This handle takes the fingers' pull on a pair of pruning shears and passes it to the blade. Positions are for the open tool: pivot axis (0, 0), jaws toward +x, blade on z = 0 to 3.5.

The blade's tang has corners (−6.6, −27.5), (−23.2, −34.2), (−17.5, −48), (−5, −36.6), (14, −42.6), (5.6, −23.4), and 4.3 mm holes at (−14.6, −37) and (4.6, −33) for M4 x 12 screws on 0.9 mm washers. The owner must be able to remove it.

The fixed jaw, z = −4 to 0, has a straight belly from (−7.5, −11) toward (19, −32), which ends the opening. A 12 mm coil spring runs at 112° from +x to the other handle, from a seat at (−19.7, −30.3) that faces 136°; a buffer 6.5 mm high meets this handle there, seats 12.5 mm apart, when shut.

Load 300 N at 105 mm. A 1.5 mm skin is moulded over the arm, located by two 2.6 mm pins. 200,000 a year, outdoors.

One die casting in A380 can combine the pocket, spring peg, stop face and arm, so I cast it, powder coat it and tap it last, as the coat would clog the M4 threads.

The screws' clearance would let the blade rock, so the pocket has five crush pads that touch the tang, with 0.25 mm of room elsewhere. The pads take the hand's moment and the screws hold the blade down. Bosses 1 mm high on the back give the screws 7.6 mm of thread, nearly two diameters in soft aluminium.

The peg is 6 mm high, which with the buffer makes up the 12.5 mm. It tapers from its foot to 7.2 mm with a rounded top, so the spring's turns slip past. The head's nose is cut to the belly's line and meets it along about 6 mm.

Two corings, 3.5 mm deep, thin the 13.6 mm head from behind. The arm is a U section with a shallow channel; two sockets in its floor take the mould pins.

The part in FreeCAD (millimetres):

```python
"""Lower handle."""

import math
import FreeCAD as App
import Part
from FreeCAD import Vector

STROKE = 50  # degrees from open to shut
HEEL = (10.6, -8.7, 2)
SPUR = [(-18.4, 4.2, 1.8), (-17.7, -0.7, 1.2), (-11.9, 1.4, 2.4), (-11.6, -5.5, 9)]
TANG = [(-6.6, -13.5, 12), (-6.6, -27.5, 7), (-23.2, -34.2, 6), (-17.5, -48, 6), (-5, -36.6, 8), (14, -42.6, 6), (5.6, -23.4, 5), HEEL]
TANG_POCKET = [(*SPUR[-1][:2], 0), *TANG]
SCREWS = [(-14.6, -37), (4.6, -33)]
SCREW_D = 4
HOOK_EDGE = [(62, -14.7, 0.8), (39.4, -23.5, 43), (19.2, -16.9, 14), (12, -4, 10)]
HOOK_TANG = [(-2.2, 14.8, 20), (-23.5, 26.8, 8), (-41, 25.2, 4.8), (-41, 15, 4.8), (-28, 12, 8)]
HOOK = [(-7.5, -11, 12), (19, -32, 30), (43, -34.2, 50), (63.6, -24, 5), *HOOK_EDGE, (11.5, 6, 12), *HOOK_TANG]
DRAFT = 2
POCKET_DRAFT = 3
POCKET_PLAY = 0.25
EDGE_R = 1.2
LOWER_HALF = 6.8
UPPER_HEAD = [(-48, 8.9, 0), (-17.2, 6.8, 0), (-7.4, 17.6, 0), (-38.6, 36.2, 0), (-48, 28, 0)]
LOWER_HEAD = [(-25, -55.6, 0), (-6, -42.5, 28), (12.2, -42.2, 6), (12, -27.5, 6), (7.5, -20.5, 3),
              (-5.5, -25.5, 1.5), (-6.8, -17, 1.8), (-25.2, -36.1, 6), (-32, -41, 0)]
CORINGS = [[(-9.5, -39.5, 2), (-0.5, -38, 2), (0, -27, 2), (-9.5, -27.5, 2)], [(-21, -50, 1.3), (-13, -43, 1.3), (-25, -38.5, 1.3)]]  # in the lower head's back
CORING_DEPTH, BOSS_D, BOSS_H = 3.5, 8, 1
PAD_R, PAD_H, PAD_DRAFT = 5, 4.5, 0.5
BLADE_PADS = [(-7.8, -23.5), (-15.4, -30), (-12.2, -44.1), (2.7, -39.9), (9, -28.5)]
GRIP_WALL, RIM_R = 1.5, 3  # soft PVC, moulded over the castings instead of dipped
TAIL = [(1, 0), (0.82, 0.13), (0.55, 0.23), (0.2, 0.28)]  # the end's dome: size and advance, as parts of the last section
LOWER_ROWS = ((-28.3, -37.4, -21.2, -54, 7.4, 7), (-36, -43.3, -29.5, -60.5, 8.2, 7), (-43.5, -51.5, -37, -66, 9, 6), (-54, -60.8, -46.7, -72.3, 9.7, 5),
              (-66, -69.2, -59.3, -78.9, 10, 4), (-75.1, -76.8, -67.9, -84.6, 10, 4), (-82.8, -85.4, -75.2, -91.7, 9.8, 4), (-89.2, -95, -80.5, -100, 9.2, 3.5),
              (-92, -101, -83, -104.5, 8.4, 1.5), (-92.4, -105, -84.8, -108, 7.2, -0.7))
SOCKETS, SOCKET_D, SOCKET_DEPTH = (14, 24), 2.6, 1.5  # stations where pins of the grip's mould hold the arm from its channel
LOWER_PULL = Vector(math.cos(math.radians(133)), math.sin(math.radians(133)), 0)  # the way that the channel's slide draws
SPRING_D = 12
PEG_D, PEG_FOOT_D, PEG_R, PEG_H, PEG_ROOT = 7.2, 8.6, 1.2, 6, 3
STUD_H = 6.5
UP = Vector(0, 0, 1)


def frame(origin, x_dir, normal):
    """The placement at an origin with its x and z along the two directions."""
    return App.Placement(origin, App.Rotation(x_dir, normal.cross(x_dir), normal, "ZXY"))


def shift(x, y, z):
    """A placement that only moves."""
    return App.Placement(Vector(x, y, z), App.Rotation())


def seat(corner, toward, distance):
    """A spring seat on the side of a head that runs from one corner toward another; z points out of the metal."""
    start = Vector(*corner[:2])
    along = (Vector(*toward[:2]) - start).normalize()
    return frame(start + along * distance, along, along.cross(UP))


UPPER_SEAT = seat(*UPPER_HEAD[:2], 13)
LOWER_SEAT = (
    App.Placement(Vector(0, 0, 0), App.Rotation(UP, STROKE))
    * UPPER_SEAT
    * shift(0, 0, STUD_H + PEG_H)
    * App.Placement(Vector(0, 0, 0), App.Rotation(Vector(0, 1, 0), 180))
)
SPRING_FOOT, SPRING_TOP = LOWER_SEAT.multVec(Vector(0.3, 0, 0)), UPPER_SEAT.multVec(Vector(-0.3, 0, 0))


def outline(corners, grow=0.0, z=0.0):
    """The closed wire through the corners, rounded by their radii, grown outward and set at a height."""
    points = [Vector(x, y, z) for x, y, _ in corners]
    area = sum(points[k - 1].x * points[k].y - points[k].x * points[k - 1].y for k in range(len(points)))
    bends = []
    for k, corner in enumerate(points):
        radius = corners[k][2]
        to_last = (points[k - 1] - corner).normalize()
        to_next = (points[(k + 1) % len(points)] - corner).normalize()
        half_angle = to_last.getAngle(to_next) / 2
        inward = (to_last + to_next).normalize()
        convex = to_next.cross(to_last).z * area > 0
        growth = grow if convex else -grow
        corner = corner - inward * (growth / math.sin(half_angle))
        if radius:
            radius += growth
            start = corner + to_last * (radius / math.tan(half_angle))
            middle = corner + inward * (radius / math.sin(half_angle) - radius)
            end = corner + to_next * (radius / math.tan(half_angle))
            bends.append((start, middle, end))
        else:
            bends.append((corner,))
    edges = []
    for k, bend in enumerate(bends):
        edges.append(Part.LineSegment(bends[k - 1][-1], bend[0]).toShape())
        if len(bend) == 3:
            edges.append(Part.Arc(*bend).toShape())
    return Part.Wire(edges)


def rail(points):
    """The smooth edge through the points."""
    curve = Part.BSplineCurve()
    curve.interpolate(points)
    return curve.toShape()


def stations(rows, inset=0.0, count=30):
    """Even steps along a grip: its inner rim, back, half width and channel depth; with an inset, all but the half width are those of the casting inside."""
    rims = rail([Vector(r[0], r[1], r[5]) for r in rows])
    backs = rail([Vector(r[2], r[3], r[4]) for r in rows])
    for k in range(count + 1):
        t = k / count * (1 - 0.6 * inset / rims.Length)
        rim_t, back_t = rims.getParameterByLength(t * rims.Length), backs.getParameterByLength(t * backs.Length)
        rim_at, back_at = rims.valueAt(rim_t), backs.valueAt(back_t)
        rim, back = Vector(rim_at.x, rim_at.y), Vector(back_at.x, back_at.y)
        across = (back - rim).normalize()
        rim_in, back_in = (across * (inset / abs(tangent.cross(UP).normalize().dot(across)))
                           for tangent in (rims.tangentAt(rim_t), backs.tangentAt(back_t)))
        depth = rim_at.z
        yield rim + rim_in, back - back_in, back_at.z, depth + 0.2 * inset * min(depth, 1)


def rim_crest(half):
    """How far from the middle the two rims of a grip stand."""
    return max(half - RIM_R, half / 2)


def smooth_loop(poles):
    """The clamped, uniform cubic B-spline of the poles."""
    last = len(poles) - 3
    curve = Part.BSplineCurve()
    curve.buildFromPolesMultsKnots(poles, [4] + [1] * (last - 1) + [4], [float(k) for k in range(last + 1)], False, 3)
    return Part.Wire([curve.toShape()])


def u_section(rim, back, half, depth, inset):
    """A handle's U section, from its two rims to its rounded back."""
    high, width, crest = (back - rim).Length, half - inset, rim_crest(half)
    channel, crown = max(crest - RIM_R + inset, 0.3 * crest), min(0.5 * high, 0.8 * width)
    side = [(depth, 0.85 * channel), (0.05 * depth, channel), (0, crest), (0.03 * high, width - 0.1), (0.3 * high, width),
            (high - 0.9 * crown, width), (high - 0.16 * crown, 0.72 * width)]
    seam = (depth, 0.1 * channel)
    poles = [seam, (depth, 0.3 * channel), *side, (high + 0.08 * crown, 0), *[(h, -z) for h, z in reversed(side)], (depth, -0.2 * channel), seam]
    return smooth_loop([rim + (back - rim) * (h / high) + Vector(0, 0, z) for h, z in poles])


def arm(rows, inset=0.0):
    """The body through a grip's rows; with an inset, the casting inside it."""
    steps = list(stations(rows, inset))
    sections, (rim, back, *_) = [u_section(*step, inset) for step in steps], steps[-1]
    onward = aft(rim, back) * (back - rim).Length
    middle = (rim + back) * 0.5
    dome = [sections[-1].scaled(size, middle).translated(onward * on) for size, on in TAIL]
    body = Part.makeLoft(sections, True, False, False, 8)
    return body.fuse(Part.makeLoft(dome, True, False, False, 8))


def aft(rim, back):
    """The direction square to a section, toward the tail."""
    normal = (back - rim).cross(UP).normalize()
    return normal if normal.x < 0 else normal * -1


def mouth(rows):
    """The plane where a grip meets its head: x runs from the rims to the back, z along the grip."""
    rim, back = Vector(*rows[0][:2]), Vector(*rows[0][2:4])
    return frame(rim, (back - rim).normalize(), aft(rim, back))


def mould_pins(rows, pull):
    """The pins that reach through a grip into sockets in the floor of the casting's channel."""
    steps = list(stations(rows, GRIP_WALL))
    floors = [rim + (back - rim).normalize() * depth for rim, back, _, depth in (steps[k] for k in SOCKETS)]
    return [Part.makeCone(SOCKET_D / 2, SOCKET_D / 2 + 0.5, 5, floor - pull * SOCKET_DEPTH, pull) for floor in floors]


def drafted(corners, height, angle, play=0.0):
    """An outline raised from z = 0, its sides leaning in by the angle."""
    lean = abs(height) * math.tan(math.radians(angle))
    return Part.makeLoft([outline(corners, play), outline(corners, play - lean, height)], True, True)


def round_top(solid, radius):
    """Fillets the edges of a solid's top face."""
    top = max(solid.Faces, key=lambda face: face.CenterOfMass.z)
    return solid.makeFillet(radius, top.Edges)


def pocket(corners, depth, pads):
    """The room for a tang, from z = 0 to the depth: loose and drafted, but tight at its pads."""
    room = drafted(corners, depth, -POCKET_DRAFT, POCKET_PLAY)
    for x, y in pads:
        room = room.cut(Part.makeCone(PAD_R, 0, PAD_H, Vector(x, y, 0), UP))
    return room.fuse(drafted(corners, PAD_H, -PAD_DRAFT)).removeSplitter()


def spring_room():
    """Sinks the spring's end turns into the heads, on the side toward the pivot."""
    axis = SPRING_TOP - SPRING_FOOT
    return Part.makeCylinder(SPRING_D / 2 + 0.25, axis.Length, SPRING_FOOT, axis)


def make_lower_handle():
    handle = round_top(drafted(LOWER_HEAD, LOWER_HALF, DRAFT), EDGE_R)
    handle = handle.fuse(handle.mirror(Vector(0, 0, 0), UP)).removeSplitter()
    beyond = Part.makeBox(100, 100, 50)
    beyond.Placement = mouth(LOWER_ROWS) * shift(-50, -50, 0)
    handle = handle.cut(beyond)
    for x, y in SCREWS:
        boss_top_r = BOSS_D / 2 - BOSS_H * math.tan(math.radians(15))
        handle = handle.fuse(Part.makeCone(BOSS_D / 2, boss_top_r, BOSS_H, Vector(x, y, -LOWER_HALF), Vector(0, 0, -1)))
    handle = handle.removeSplitter()
    for coring in CORINGS:
        core = round_top(drafted(coring, CORING_DEPTH, 2 * POCKET_DRAFT), 0.8)
        handle = handle.cut(core.translated(Vector(0, 0, -LOWER_HALF)))
    # The hook's back meets this face as the opening stop
    handle = handle.cut(drafted(HOOK, -LOWER_HALF - 1, -1))
    handle = handle.cut(spring_room())
    post = peg(PEG_H + PEG_ROOT, PEG_FOOT_D, PEG_D)
    post.Placement = LOWER_SEAT * shift(0, 0, -PEG_ROOT)
    handle = handle.fuse(post)
    handle = handle.cut(pocket(TANG_POCKET, LOWER_HALF + 1, BLADE_PADS)).removeSplitter()
    handle = handle.fuse(arm(LOWER_ROWS, GRIP_WALL))
    for pin in mould_pins(LOWER_ROWS, LOWER_PULL):
        handle = handle.cut(pin)
    for x, y in SCREWS:
        handle = handle.cut(Part.makeCylinder(SCREW_D / 2, 4 * LOWER_HALF, Vector(x, y, -2 * LOWER_HALF)))
    return handle


def peg(height, foot_d, top_d):
    """A round-ended peg that stands on z = 0."""
    return round_top(Part.makeCone(foot_d / 2, top_d / 2, height), PEG_R)


result = make_lower_handle()
Part.show(result)
```
